- Takes the drive for a robot's tool axis from a belt pulley outside the wrist to a mitre gear inside it.
- Datum: wrist centre, measured outward along the shaft.
- Mitre gear: bore 8, from 8.5 to 20, with a 0.5 shim behind it; M3 set screw at 16.5.
- Two ball bearings, 12 × 21 × 5, at 22 to 27 and 46 to 51. A loose tube between them spaces the inner rings.
- Pulley: bore 11, starting at 51, its screw seat at 61; 4 mm key. An M4 × 12 end screw, through a washer 15.5 across and 2.5 thick on that seat, must clamp pulley, bearings and tube together.
- Torque 0.46 N m at peak, belt pull 36 N besides the tension, 3,000 rpm.
- The gear's end runs in grease.
- We build 200 robots a year, with one shaft in each.

Torque hardly matters here: in the 8 mm end, 0.46 N m gives 16 × 460/(π × 8³) = 4.6 MPa. The fits and the stack of parts set the shape.

I turn it from both ends, then mill the keyway and a small flat for the set screw. A collar of 14.5, from 20.5 to 22, separates the two sides: the shim rests on one face and the first bearing on the other. The 12 mm journal then runs through to the second bearing. The pulley's seat drops to 11, so the bearings slide over it.

The shaft ends at 60.5, half a millimetre inside the pulley's seat, so the end screw pulls on the stack and not on the shaft. Only 1.1 mm remains between the keyway and the M4 thread, so I choose tough 42CrMo4.

The model, in FreeCAD:

```python
"""Cross shaft."""

import FreeCAD as App
import Part
from FreeCAD import Vector

PITCH = {3: 0.5, 4: 0.7, 5: 0.8, 6: 1, 8: 1.25, 10: 1.5, 12: 1.75}  # ISO coarse threads


def turned(outline):
    """An outline of (diameter, z), revolved about z."""
    points = [Vector(d / 2, 0, z) for d, z in outline]
    face = Part.Face(Part.makePolygon(points + points[:1]))
    return face.revolve(Vector(0, 0, 0), Vector(0, 0, 1), 360)


def tapped(d, depth, z, run_out=3):
    """A blind tapped hole, down from z. run_out: of the tap drill past the thread, in pitches."""
    pitch = PITCH[d]
    drilled = depth + run_out * pitch  # Depth of the tap drill.
    return turned([(0, z), (d, z), (d, z - depth), (d - pitch, z - depth), (d - pitch, z - drilled), (0, z - drilled)])


def slot(length, width, height, x, z):
    """A slot along z, centred on y = 0, that rises from x along +X."""
    r, half = width / 2, length / 2 - width / 2
    a, b = Vector(x, -r, z - half), Vector(x, r, z - half)
    c, d = Vector(x, r, z + half), Vector(x, -r, z + half)
    wire = Part.Wire([
        Part.Arc(a, Vector(x, 0, z - length / 2), b).toShape(),
        Part.LineSegment(b, c).toShape(),
        Part.Arc(c, Vector(x, 0, z + length / 2), d).toShape(),
        Part.LineSegment(d, a).toShape(),
    ])
    return Part.Face(wire).extrude(Vector(height, 0, 0))


MOTOR_SHAFT = 11
MOTOR_SHOULDER = 6  # where the shaft's seat begins
DECK_Y = 45
PULLEY_BORE = MOTOR_SHAFT
PULLEY_SEAT = 10
SHAFT_BEARING = (12, 21, 5)
SHAFT_JOURNAL = SHAFT_BEARING[0] + 0.01
PULLEY_Y = DECK_Y + MOTOR_SHOULDER
TRUNNION_IN = 22
MITRE_BORE = 8
MITRE_BACK = 20
MITRE_FRONT = 8
MITRE_SCREW = 16.5
MITRE_SHIM = (MITRE_BORE, 14, 0.5)  # DIN 988, behind each gear; it is chosen in steps of 0.1 from the measured housing, for a backlash of 0.05 to 0.1
MITRE_SEAT = MITRE_BACK + MITRE_SHIM[2]
SHAFT_END, SHAFT_FLAT, SHAFT_KEY = PULLEY_Y + PULLEY_SEAT - 0.5, 3.5, (4, 4, 8)
CROSS_SHAFT = [(0, MITRE_FRONT), (MITRE_BORE - 0.8, MITRE_FRONT), (MITRE_BORE - 0.02, MITRE_FRONT + 0.4), (MITRE_BORE - 0.02, MITRE_SEAT), (14.5, MITRE_SEAT), (14.5, TRUNNION_IN),
               (SHAFT_JOURNAL, TRUNNION_IN), (SHAFT_JOURNAL, PULLEY_Y - 0.8), (PULLEY_BORE - 0.02, PULLEY_Y - 0.3),
               (PULLEY_BORE - 0.02, SHAFT_END - 0.3), (PULLEY_BORE - 0.6, SHAFT_END), (0, SHAFT_END)]
SHAFT_THREAD = tapped(4, 10.5, SHAFT_END)
KEY_SEAT = (PULLEY_BORE / 2 - 2.4, PULLEY_Y + 4.4)  # x and z of the floor of the keyway, at its middle

shaft = turned(CROSS_SHAFT)
shaft = shaft.cut(slot(SHAFT_KEY[2], SHAFT_KEY[0], 5, *KEY_SEAT))
shaft = shaft.cut(Part.makeBox(2, 10, 4, Vector(SHAFT_FLAT, -5, MITRE_SCREW - 2)))  # flat for the gear's set screw
shaft = shaft.cut(SHAFT_THREAD)

result = shaft
Part.show(result)
```
